A spraying drone stands on two pairs of tubular legs. This part fastens one pair under the body.

Datum: the body's centre, on the underside of its aluminium bottom plate; x toward the legs, y fore and aft, z up.

- Legs: 20 mm tubes, splayed outward 20 degrees. Their axes pass through x 109, y ±64, z −2, and the tubes end 10.5 below that point along the axis.
- M4 threads in the body: x 101, y ±36 and x 117, y ±82.
- A 2 mm plastic shell lies under the plate. It may be cut through, but must not be clamped, since it creeps.
- The shell's belly stands below, up to x 91.
- A hard landing puts 262 N upward on each leg, 505 mm down its axis from z −2.
- Legs are exchanged in the field, and must not work loose.
- 2,000 a year.

Each leg brings 262 N × 157 mm = 41 N m into its socket, so the grip decides the shape. The sockets are bored 20.16 over 35 mm, with walls of about 3 to 4. The couple in each is then roughly 1.7 kN, and a loose fit would soon wear. So each socket is slit, and an M4 screw through two ears draws it shut. A cross-bolt through the leg backs up the grip.

One piece for both legs keeps them parallel, and both sockets are finished in one set-up. I die-cast it in A380, drawn along the legs' line, so that the sockets are cored straight.

Two raised lands pass through windows in the shell and bear on the plate. The four screws clamp metal on metal, and a 0.2 mm gap under the shell holds sealant. Between the sockets the flange narrows, where there is little load.

The part in FreeCAD (millimetres):

```python
"""Leg yoke. Each socket is a slit clamp; the bolt through the leg only backs it up.

Origin at x 109, y 0, z -2 from the body's datum; Z runs up the legs, 20 degrees from upright, and X points outward.
"""

import math
import FreeCAD as App
import Part
from FreeCAD import Vector


def sin(angle):
    return math.sin(math.radians(angle))


def cos(angle):
    return math.cos(math.radians(angle))


def tan(angle):
    return math.tan(math.radians(angle))


ARM_Z = 516
LEAD_IN = 0.5
DRAFT = 1.5
WALL = 2
PITCH = {3: 0.5, 4: 0.7, 5: 0.8, 6: 1}
CLEAR = {3: 3.4, 4: 4.5, 5: 5.5, 6: 6.6}
PLATE_T = 2
CLAMP_H = 48
CLAMP_ROWS = (93, 141)
CLAMP_BOLT_Y = 25
SLIT = 1.5
TRACK, SKID_Z, SPLAY, LEG_Y = 564, 13, 20, 64
LEG_D = 20
LEG_L = 486
SKID_D = 18
LEG_BOLT_S = 474
YOKE_Z = -CLAMP_H / 2 - PLATE_T - WALL
YOKE_S = (ARM_Z + YOKE_Z - SKID_Z) / cos(SPLAY)
YOKE_X = TRACK / 2 - YOKE_S * sin(SPLAY)
YOKE_T, YOKE_SPAN, YOKE_SOCKET, YOKE_SOCKET_R = 5, (-14, 16), 46, 14
YOKE_EAR, YOKE_NOSE, YOKE_PINCH = 7.5, 20.5, (16, -39)  # the ears that draw each socket shut: half width, reach; their screw's reach and z
YOKE_FORK, YOKE_FORK_Z, YOKE_CORE_Z = 4.4, -26, -23  # the cast gap between the ears and its end; the floor of the core above it
SAW_D, YOKE_SAW = 63, (29, -38)  # the slit is one plunge of a saw, to this y and z
YOKE_BOLT = (101, 36)
YOKE_LAND, YOKE_BEAD = ((-12.5, 29.5), (4, 29.5), (14.5, 49), (14.5, 87.5), (-3, 87.5), (-12.5, 78)), 0.2  # lands that pass through the shell, and the sealant round them
LEG_GRIP = 20.16
BOTH = (1, -1)


def hole(at, along, d, depth, **more):
    return dict(at=at, along=along, d=d, depth=depth, **more)


def tapped(at, along, size, depth):
    return hole(at, along, size - PITCH[size], depth, tap=size, tap_depth=depth - 2 * PITCH[size])


def drill(body, holes):
    """Cuts holes into a body; a thread stands at its major diameter."""
    for h in holes:
        start = h["at"] - h["along"] * 1.5
        body = body.cut(Part.makeCylinder(h["d"] / 2, h["depth"] + 1.5, start, h["along"]))
        if "tap" in h:
            body = body.cut(Part.makeCylinder(h["tap"] / 2, h["tap_depth"] + 1.5, start, h["along"]))
    return body


def polygon(points, radius, z=0, inset=0):
    """A wire through points at height z, with rounded corners, drawn in by inset."""
    corners = [Vector(x, y, z) for x, y in points]
    turning = sum(a.x * b.y - a.y * b.x for a, b in zip(corners, corners[1:] + corners[:1]))
    if turning < 0:
        corners.reverse()
    arcs = []
    for i, corner in enumerate(corners):
        u = (corner - corners[i - 1]).normalize()
        v = (corners[(i + 1) % len(corners)] - corner).normalize()
        a, b = Vector(-u.y, u.x, 0), Vector(-v.y, v.x, 0)  # inward from the two sides
        bend = 1 if u.x * v.y - u.y * v.x > 0 else -1
        centre = corner + (a + b) * (bend * radius / (1 + a.dot(b)))
        reach = bend * radius - inset
        arcs.append((centre - a * reach, centre - (a + b).normalize() * reach, centre - b * reach))
    edges = []
    for i, arc in enumerate(arcs):
        edges.append(Part.Arc(*arc).toShape())
        edges.append(Part.LineSegment(arc[2], arcs[(i + 1) % len(arcs)][0]).toShape())
    return Part.Wire(edges)


def tapered(points, radius, z, height, taper):
    """A drafted block that stands on a rounded polygon at z; a negative height goes down."""
    end = polygon(points, radius, z + height, abs(height) * tan(taper))
    return Part.makeLoft([polygon(points, radius, z), end], True, True)


def box_corners(x0, x1, y0, y1):
    return [(x0, y0), (x1, y0), (x1, y1), (x0, y1)]


def turned(profile):
    """The solid that a profile of (radius, place along the axis) sweeps out."""
    points = [Vector(radius, 0, along) for radius, along in profile]
    face = Part.Face(Part.makePolygon(points + points[:1]))
    return face.revolve(Vector(0, 0, 0), Vector(0, 0, 1), 360)


def seat(d, mouth, end):
    """A bore from its mouth, which has a lead-in, to end."""
    inward = math.copysign(LEAD_IN, end - mouth)
    return turned([(0, mouth), (d / 2 + LEAD_IN, mouth), (d / 2, mouth + inward), (d / 2, end), (0, end)])


def at_legs(shape):
    """A round shape on both leg axes, with its seam turned towards the ears, clear of the leg bolts."""
    return [shape.rotated(Vector(0, 0, 0), Vector(0, 0, 1), -70 * side).translated(Vector(0, side * LEG_Y, 0)) for side in BOTH]


YOKE_BOLTS = [((CLAMP_ROWS[1] + CLAMP_BOLT_Y) * cos(45), (CLAMP_ROWS[1] - CLAMP_BOLT_Y) * cos(45)), YOKE_BOLT]

YOKE_UP = Vector(sin(SPLAY), 0, cos(SPLAY))
YOKE_FACE = App.Placement(YOKE_UP * -YOKE_BEAD, App.Rotation(Vector(0, 1, 0), SPLAY))  # the face under the shell; the yoke's Z runs up the legs
YOKE_STOP = SKID_D / 2 + LEG_L - YOKE_S
YOKE_SEATS = [YOKE_FACE.multVec(Vector(x - YOKE_X, side * y, -YOKE_T)) for x, y in YOKE_BOLTS for side in BOTH]


def yoke_socket_r(z):
    return YOKE_SOCKET_R + (z + 10) * tan(DRAFT)


def yoke_cores():
    mouth = LEG_GRIP / 2 - 0.3
    return at_legs(turned([(0, -YOKE_SOCKET), (mouth, -YOKE_SOCKET), (mouth - 1, YOKE_STOP - 0.5), (8.2, YOKE_STOP - 0.5), (7.5, 8), (0, 8)]))


def yoke_ear_cores():
    """They lighten the ears from above, and the slits end in them."""
    core = Part.makeCone(2.9, 4, 5 - YOKE_CORE_Z)
    core = core.makeFillet(1.2, [e for e in core.Edges if e.CenterOfMass.z < 0.01])
    return [core.translated(Vector(0, side * (LEG_Y - YOKE_PINCH[0]), YOKE_CORE_Z)) for side in BOTH]


def cast_leg_yoke():
    """Its two lands bear on the bottom plate, so that no plastic lies in the bolted joint."""
    near, far = YOKE_SPAN
    end = YOKE_BOLTS[0][1] + 8
    outline = [(near, -end + 10), (-4, -end), (far, -end), (far, -LEG_Y + 16), (6, -26), (6, 26), (far, LEG_Y - 16), (far, end), (-4, end), (near, end - 10)]
    above = Part.makeBox(200, 300, 100, Vector(-100, -150, -YOKE_T)).transformed(YOKE_FACE.toMatrix())
    below = Part.makeBox(200, 300, 100, Vector(-100, -150, -100)).transformed(YOKE_FACE.toMatrix())
    body = tapered([(x * 1.03, y) for x, y in outline], 4, 8, -22, DRAFT).common(above)
    for socket in at_legs(Part.makeCone(yoke_socket_r(-YOKE_SOCKET), yoke_socket_r(6), YOKE_SOCKET + 6, Vector(0, 0, -YOKE_SOCKET))):
        body = body.fuse(socket)
    for side in BOTH:
        ear = box_corners(-YOKE_EAR, YOKE_EAR, side * (LEG_Y - YOKE_NOSE), side * (LEG_Y - LEG_D / 4))
        body = body.fuse(tapered(ear, 2, -YOKE_SOCKET, YOKE_SOCKET + 6, -DRAFT)).removeSplitter()
        fork = box_corners(-YOKE_FORK / 2, YOKE_FORK / 2, side * (LEG_Y - YOKE_NOSE - 5), side * (LEG_Y - yoke_socket_r(-YOKE_SOCKET)))
        body = body.cut(tapered(fork, 1.5, -YOKE_SOCKET, YOKE_SOCKET + YOKE_FORK_Z, 2))
    body = body.common(below).removeSplitter()
    for side in BOTH:
        land = tapered([(x, side * y) for x, y in YOKE_LAND], 3, 0, WALL + YOKE_BEAD, SPLAY + 3)
        body = body.fuse(land.transformed(YOKE_FACE.toMatrix()))
    body = body.removeSplitter()
    for core in yoke_cores() + yoke_ear_cores():
        body = body.cut(core)
    return body


YOKE_BOLT_Z = LEG_BOLT_S - YOKE_S
YOKE_PINCH_X = YOKE_EAR + (YOKE_SOCKET + YOKE_PINCH[1]) * tan(DRAFT)
YOKE_PINCHES = [Vector(YOKE_PINCH_X, side * (LEG_Y - YOKE_PINCH[0]), YOKE_PINCH[1]) for side in (-1, 1)]
YOKE_PINCH_DIR = Vector(cos(DRAFT), 0, -sin(DRAFT))
YOKE_HOLES = [
    *[hole(place, YOKE_UP, CLEAR[4], YOKE_T + WALL + 2) for place in YOKE_SEATS],
    *[hole(Vector(yoke_socket_r(YOKE_BOLT_Z), side * LEG_Y, YOKE_BOLT_Z), Vector(-1, 0, 0), CLEAR[4], 2 * YOKE_SOCKET_R) for side in BOTH],
    *[hole(place, YOKE_PINCH_DIR * -1, CLEAR[4], YOKE_PINCH_X - SLIT / 2) for place in YOKE_PINCHES],
    *[tapped(place - YOKE_PINCH_DIR * (2 * YOKE_PINCH_X), YOKE_PINCH_DIR, 4, YOKE_PINCH_X + 2.5) for place in YOKE_PINCHES],
]

yoke = cast_leg_yoke()
for bore in at_legs(seat(LEG_GRIP, -YOKE_SOCKET, YOKE_STOP)):
    yoke = yoke.cut(bore)
for side in BOTH:
    yoke = yoke.cut(Part.makeCylinder(SAW_D / 2, SLIT, Vector(-SLIT / 2, side * YOKE_SAW[0], YOKE_SAW[1]), Vector(1, 0, 0)))
yoke = drill(yoke, YOKE_HOLES)

result = yoke
Part.show(result)
```
